This hub joins a cart's wheel to the ring gear that drives it, and runs on the outer wheel bearing.

Datum: the face that the wheel seats on; positive lengths run outward.
- Wheel: a 5 mm thick aluminium disc with a 42 mm centre hole and four M6 x 12 screws from outside on a 70 mm circle. Beyond it the wheel has a 43 mm bore to 20.5 mm.
- Bearing: outside 35 mm, 11 mm wide, from 7 to 18 mm. Its outer ring turns with the hub.
- Ring gear: 108 mm across, bolted on at -8 mm by six M3 screws from outside on a 96 mm circle. It has a 102 mm centring bore, 2.5 mm deep.
- A fixed axle passes through, 20.5 mm thick up to the bearing and 15 mm inside it; its disc ends at -11 mm.
- Loads: 33 N m peak torque, 820 N at the bearing. Spray.
- Quantity: 600 a year.

The wheel, the bearing and the ring gear must all run true to one axis, so I turn the hub from C45 and cut the three seats on the same part. Zinc plating deals with the spray.

The flange is 8 mm thick between wheel and ring gear. An M6 x 12 screw reaches 7 mm into it through the disc, so it has thread enough and does not come out on the gear's side. At the peak each wheel screw passes on 33 / 0.035 / 4 = 236 N. The M3 heads are countersunk, because the wheel seats over that face.

Outward, a 41.94 mm spigot centres the wheel and holds the bearing inside, with 3.5 mm of wall. The seat is 34.99 mm, a tight fit, since this ring turns. Behind it the bore narrows to 31 mm, which stops the outer ring and clears the axle by 5.25 mm. A 101.88 mm step centres the ring gear.

The part in OpenSCAD (millimetres):

```openscad
// Rear hub. z runs outward along the axle; the brief's datum, the face that the wheel seats on, lies at z = 65.

$fn = 192;
eps = 0.01;

HUB_FACE = 65;
HUB_SPIGOT_D = 42;
WHEEL_PCD = 70;
B6202 = [15, 35, 11];
HUB_SEAT = B6202[1] - 0.01;
HUB_BACK = 57;
HUB_BEARING = 72;
HUB_WAIST = 31;
REAR_HUB_END = 83;
RING_D = 108;
RING_REGISTER_D = 102;
RING_PCD = 96;
RING_LIP = HUB_BACK + 2.5;
RING_ANGLES = [15:60:359];
CLEAR_M3 = 3.4;  // ISO 273 clearance hole
SUNK_HEAD = 2.24;  // ISO 10642 head, in diameters

WHEEL_SCREWS = [0, 90, 180, 270];
REAR_HUB_SECTION = [
    [HUB_SEAT, REAR_HUB_END, 0.4],
    [HUB_SPIGOT_D - 0.06, REAR_HUB_END, 0.8],
    [HUB_SPIGOT_D - 0.06, HUB_FACE, -0.4],
    [RING_D, HUB_FACE, 0.5],
    [RING_D, RING_LIP + 0.3],
    [RING_REGISTER_D - 0.12, RING_LIP + 0.3],
    [RING_REGISTER_D - 0.12, HUB_BACK, 0.5],
    [HUB_WAIST, HUB_BACK, 0.4],
    [HUB_WAIST, HUB_BEARING],
    [HUB_SEAT, HUB_BEARING]
];

function unit(v) = v / norm(v);

// The points of one square corner; edge is a chamfer, or a radius if negative.
function corner(point, back, ahead, edge) =
    edge > 0
        ? [point + edge * back, point + edge * ahead]
        : [for (a = [0:15:90])
            point - edge * (back * (1 - sin(a)) + ahead * (1 - cos(a)))];

// A closed lathe section of [diameter, z] or [diameter, z, edge], as [radius, z] points.
function corners(section) =
    let (points = [for (p = section) [p[0] / 2, p[1]]], n = len(points))
    [for (k = [0:n - 1])
        let (
            back = unit(points[(k + n - 1) % n] - points[k]),
            ahead = unit(points[(k + 1) % n] - points[k])
        )
        each len(section[k]) == 2
            ? [points[k]]
            : corner(points[k], back, ahead, section[k][2])];

module circle_of(pcd, angles, z = 0) {
    for (a = angles)
        rotate([0, 0, a])
            translate([pcd / 2, 0, z])
                children();
}

// A 90 degree countersunk hole, down from z = 0.
module countersunk_hole(r, head_r, depth) {
    translate([0, 0, -depth - eps])
        cylinder(h = depth + eps, r = r);
    translate([0, 0, -head_r])
        cylinder(h = head_r + eps, r1 = 0, r2 = head_r + eps);
}

difference() {
    rotate_extrude()
        polygon(corners(REAR_HUB_SECTION));

    circle_of(WHEEL_PCD, WHEEL_SCREWS, HUB_BACK - eps)
        cylinder(h = HUB_FACE - HUB_BACK + 2 * eps, d = 6);  // M6

    circle_of(RING_PCD, RING_ANGLES, HUB_FACE)
        countersunk_hole(CLEAR_M3 / 2, 1.5 * SUNK_HEAD, HUB_FACE - HUB_BACK);
}
```
